A welding robot's tool spindle leaves its gear housing through this piece, which holds the front bearing (60 × 78 × 10 mm, about 600 N radial in a knock) and a 60 × 72 × 6 mm lip seal, and closes the gear chamber against spatter. The datum is the spindle axis on the housing's joint face: the bearing begins 2 mm in front of it, a 90 mm gear ends level with it, a drive pinion's screw, on a 25 mm washer, stands 4.5 mm proud at (0, −72), and the tool flange's face is 22 mm ahead. The housing offers 5 mm dowels at (±28, −48), M4 threads at (−41, ±30) and (±28, −100), and M4 screws from behind on a 103 mm circle at −15, 25, 65 and 105°; 1,000 a year.

Bearing, seal and dowels must agree, because the spindle's second bearing sits in the housing behind. So I mill the nose from 6061-T6 plate and cut the bearing seat, seal bore and dowel holes from the joint side in one set-up.

A 9 mm plate covers both gears; a 113 mm collar rises from it to 20 mm, 2 mm short of the flange face. From the back come a 92 mm relief for the gear, the 78 mm seat, then the 72 mm seal bore, whose step holds the bearing's outer ring. At the front a lip of 62 mm bore leaves 1 mm round the spindle and keeps spatter off the seal. A pocket of 30 mm, 6 mm deep, clears the pinion's screw.

Four screws go in from the front, sunk to 5 mm above the joint. Four more from behind find 11 mm of thread in the collar, where the plate alone would be too thin.

A 6 mm notch in the front rim takes a gauge key for zeroing the spindle.

The part in CadQuery (millimetres):

```python
"""Wrist nose."""

import math
import cadquery as cq

LEAD = 0.5  # lead-in chamfer of bores and spigots
ZERO_KEY = 6
PITCH = {3: 0.5, 4: 0.7, 5: 0.8, 6: 1, 8: 1.25, 10: 1.5, 12: 1.75, 14: 2}
CLEAR = {3: 3.4, 4: 4.5, 5: 5.5, 6: 6.6, 8: 9, 10: 11, 12: 13, 14: 15.5}


def polar(r, angle):
    return r * math.cos(math.radians(angle)), r * math.sin(math.radians(angle))


def wrap(circles):
    """The outline that runs anticlockwise round circles (u, v, r); a negative r is a hollow corner."""
    normals = [math.atan2(b[1] - a[1], b[0] - a[0]) - math.acos((a[2] - b[2]) / math.dist(a[:2], b[:2])) for a, b in zip(circles, [*circles[1:], circles[0]])]
    rim = lambda c, angle: (c[0] + c[2] * math.cos(angle), c[1] + c[2] * math.sin(angle))
    outline = cq.Workplane("XY")
    for k, c in enumerate(circles):
        arrive, leave = normals[k - 1], normals[k]
        turn = (leave - arrive) % math.tau if c[2] > 0 else -((arrive - leave) % math.tau)
        start = rim(c, arrive)
        outline = outline.lineTo(*start) if k else outline.moveTo(*start)
        outline = outline.threePointArc(rim(c, arrive + turn / 2), rim(c, leave))
    return outline.close()


def blind_holes(points, d, depth, core, drilled):
    """Holes up from the joint face, with the core drilled deeper."""
    holes = cq.Workplane("XY").pushPoints(points).circle(d / 2).extrude(depth)
    return holes.union(cq.Workplane("XY").pushPoints(points).circle(core / 2).extrude(drilled))


J6_MODULE = 1
J6_PINION_TEETH = 56
J6_GEAR_TEETH = 88
J6_CENTRES = J6_MODULE * (J6_PINION_TEETH + J6_GEAR_TEETH) / 2
J6_BEARING, J6_SEAL = (60, 78, 10), (60, 72, 6)
EAR_CIRCLE = 103
EAR_ANGLES = (-15, 25, 65, 105)
GEARBOX_HALF = 35
EARS = [polar(EAR_CIRCLE / 2, a) for a in EAR_ANGLES]
GEARBOX_CORNERS = [(s * (GEARBOX_HALF - 8), -J6_CENTRES - GEARBOX_HALF + 8, 8) for s in (-1, 1)]
NOSE_SCREWS = [(-41, 30), (-41, -30), *[(s * 28, -J6_CENTRES - 28) for s in (-1, 1)]]
NOSE_D, NOSE_COLLAR, NOSE_PLATE, NOSE_LENGTH, NOSE_SEAT = 114, 113, 9, 20, 12  # the nose lies along its own z, from the housing's joint face
NOSE_OUTLINE = [*GEARBOX_CORNERS, (GEARBOX_HALF + 9, -50, -9), (0, 0, NOSE_D / 2), (-GEARBOX_HALF - 9, -50, -9)]
NOSE_DOWELS, J6_ZERO = [(s * 28, -48) for s in (-1, 1)], 45

# gear relief, bearing seat, seal bore and spatter lip, as (diameter, z)
BORE = [
    (0, 0),
    (92, 0),
    (92, 2),
    (J6_BEARING[1] + 2 * LEAD, 2),
    (J6_BEARING[1], 2 + LEAD),
    (J6_BEARING[1], NOSE_SEAT),
    (J6_SEAL[1] + 2 * LEAD, NOSE_SEAT),
    (J6_SEAL[1], NOSE_SEAT + LEAD),
    (J6_SEAL[1], NOSE_LENGTH - 1.5),
    (62, NOSE_LENGTH - 1.5),
    (62, NOSE_LENGTH + 0.5),
    (0, NOSE_LENGTH + 0.5),
]
bore = cq.Workplane("XZ").polyline([(d / 2, z) for d, z in BORE]).close().revolve(360, (0, 0), (0, 1))

pinion_relief = cq.Workplane("XY").center(0, -J6_CENTRES).circle(30 / 2).extrude(6)
ear_screws = blind_holes(EARS, 4, 11, 3.3, 11 + 3 * PITCH[4])
dowel_holes = blind_holes(NOSE_DOWELS, 5, 4.5, 4.8, 5.5)

# runs in from the rim toward the joint's axis, as far as the radius 44
notch_start, notch_end = NOSE_COLLAR / 2 + ZERO_KEY, 44 + ZERO_KEY / 2
zero_notch = (
    cq.Workplane("XY", origin=(0, 0, NOSE_LENGTH - 4))
    .center(*polar((notch_start + notch_end) / 2, J6_ZERO))
    .slot2D(notch_start - notch_end + ZERO_KEY, ZERO_KEY, J6_ZERO)
    .extrude(4)
)

collar = cq.Workplane("XY", origin=(0, 0, NOSE_PLATE)).circle(NOSE_COLLAR / 2).extrude(NOSE_LENGTH - NOSE_PLATE)

result = (
    wrap(NOSE_OUTLINE)
    .extrude(NOSE_PLATE)
    .union(collar)
    .cut(bore)
    .cut(pinion_relief)
    .cut(ear_screws)
    .cut(dowel_holes)
    .faces(">Z")
    .workplane(origin=(0, 0, 0))
    .pushPoints(NOSE_SCREWS)
    .cboreHole(CLEAR[4], 7.5, NOSE_LENGTH - 5)
    .cut(zero_notch)
)
```
